- A step-down gear for a small toy drive. Two identical ones follow each other between the motor's pinion and the axle's gear.
- Each stage: 3.6:1 or close to it, on shafts 11.6 mm apart.
- Shaft: a fixed 2 mm steel pin; the gear spins on it, greased.
- Mates: a 10-tooth pinion drives it, and it drives a 36-tooth wheel; both module 0.5, 20°, with profile shifts of +0.3 and −0.3.
- The 3 mm axle stands 11.6 mm from the second gear's pin and passes its large wheel.
- Layers of teeth are 3.3 mm apart; the whole chamber is 10.2 mm high.
- Load: 5 N on a tooth at the slow end; about 1,700 rpm at the fast end.
- Should run quietly. 400,000 a year.

With 10 teeth driving 36 the ratio is 3.6. The large wheel is 18.7 mm across its tips, so it clears the 3 mm axle by 0.75 mm. A 40-tooth wheel would reach 10.35 mm from its pin, past the axle's near side at 10.1 mm.

Ten teeth undercut badly at standard proportions. The +0.3 shift thickens their roots, and the wheel's −0.3 keeps the centre distance. The extra 0.1 mm in the 11.6 mm gives running play.

POM slides well on steel and, with grease, on itself, and moulds pinion and wheel in one shot. At 5 N on a 2.6 mm face, the root sees about 5 / (0.5 × 2.6 × 0.3) = 13 MPa, taking a form factor of 0.3.

The pinion is 3.6 mm wide, 1 mm more than the wheel, so the teeth stay engaged over nearly their whole width as the gears float. The bore is 2.1 mm. A 0.9 mm recess thins the wheel's web to 1.7 mm, nearer the other sections, so that it cools evenly and stays round.

The part in FreeCAD (millimetres):

```python
"""Compound gear."""

import math
import FreeCAD as App
import Part
from FreeCAD import Vector

PIN_D = 2
MODULE, PINION_TEETH, WHEEL_TEETH, SHIFT = 0.5, 10, 36, 0.3
CHAMBER = 10.2
GEAR_W = 2.6
PINION_W = 3.6


def curve(a, b, c):
    """A parabolic edge from a through b to c."""
    bezier = Part.BezierCurve()
    bezier.setPoles([a, b * 2 - (a + c) * 0.5, c])
    return bezier.toShape()


def teeth(count, shift, phase):
    """The face of an involute spur gear, 20 degrees. phase: 0 puts a tooth on +x, 0.5 a gap."""
    pitch, angle = MODULE * count / 2, math.radians(20)
    base, root, tip = pitch * math.cos(angle), pitch - MODULE * (1.25 - shift), pitch + MODULE * (1 + shift)

    def half(r):
        roll = math.acos(min(base / r, 1))
        return (math.pi / 2 + 2 * shift * math.tan(angle)) / count + math.tan(angle) - angle - math.tan(roll) + roll

    flank = [root, base, (base + tip) / 2, tip]
    points = []
    for k in range(count):
        for s in (-1, 1):
            for r in flank[::-s]:
                a = (k + phase) * 2 * math.pi / count + s * half(r)
                points.append(Vector(r * math.cos(a), r * math.sin(a), 0))

    edges = []
    for i, p in enumerate(points):
        q = points[(i + 1) % len(points)]
        if i % 8 in (1, 4):
            edges.append(curve(p, q, points[i + 2]))
        elif i % 8 not in (2, 5):
            edges.append(Part.LineSegment(p, q).toShape())
    return Part.Face(Part.Wire(edges))


def web(z, hub=4.8):
    """The recess that thins a gear wheel whose face lies at z."""
    floor = Vector(0, 0, z - 0.9)
    return Part.makeCone(6.8, 7, 0.9, floor).cut(Part.makeCone(hub / 2 + 0.2, hub / 2, 0.9, floor))


pinion = teeth(PINION_TEETH, SHIFT, 0).extrude(Vector(0, 0, PINION_W))
wheel = teeth(WHEEL_TEETH, -SHIFT, 0.5).extrude(Vector(0, 0, GEAR_W))
wheel.translate(Vector(0, 0, PINION_W))

gear = pinion.fuse(wheel).removeSplitter()
gear = gear.cut(web(PINION_W + GEAR_W))
gear = gear.cut(Part.makeCylinder(PIN_D / 2 + 0.05, CHAMBER))

result = gear
Part.show(result)
```
